This pipe takes used coolant from the well under a wire saw's pan and turns it toward the rear, into a hose.

- Datum: the inlet's upright axis, at the underside of the well's 2 mm stainless floor plate. The plate's hole is cut to the pipe's bore.
- The outlet's axis is horizontal, 128 mm below the datum, and points straight back.
- The hose has a 60.3 mm bore, is pushed on by 50 mm and held by a 9 mm clip. It goes on through a 90 mm opening in an iron wall, 345 mm behind the inlet's axis. There must be room to fit it by hand.
- Flow is 100 l/min by gravity alone, with an estimated 70 mm of head, to be tested.
- The emulsion carries magnet swarf, which must not find a ledge to settle on.
- Yearly need: 40.

Only gravity drives the coolant, so the pipe should be wide and smooth. A 60.3 x 2 mm tube fits the hose directly, and its 56.3 mm bore passes 100 l/min at 0.00167 / 0.00249 = 0.67 m/s.

It is one piece of stainless 304 with a single 90° bend, so there is no weld inside the turn to catch swarf. The bend's radius is 120 mm on the centre line, twice the tube's diameter. That uses nearly all of the 128 mm drop and leaves 8 mm straight at the top for the weld to the floor plate. A mandrel keeps the tube round in the bend. The piece is passivated after welding.

Behind the bend 70 mm are straight: 50 mm for the hose and 20 mm to spare, so the hose never rides up on the curve. The end lies 190 mm behind the inlet, which leaves 155 mm before the wall to bring the hose up.

The part in CadQuery (millimetres):

```python
"""Drain elbow."""

import cadquery as cq

SHEET = 2
PAN_LOW = 900
DRAIN_Z = 720
DRAIN_D = 60.3
DRAIN_BEND = 120
DRAIN_REACH = 190
SUMP_DEEP = 50
SUMP_LOW = PAN_LOW - SUMP_DEEP - SHEET

drop = DRAIN_Z - SUMP_LOW

path = (
    cq.Workplane("YZ")
    .moveTo(0, 0)
    .lineTo(0, drop + DRAIN_BEND)
    .tangentArcPoint((DRAIN_BEND, drop), relative=False)
    .lineTo(DRAIN_REACH, drop)
)

elbow = (
    cq.Workplane("XY")
    .circle(DRAIN_D / 2)
    .circle(DRAIN_D / 2 - SHEET)
    .sweep(path)
)

result = elbow
```
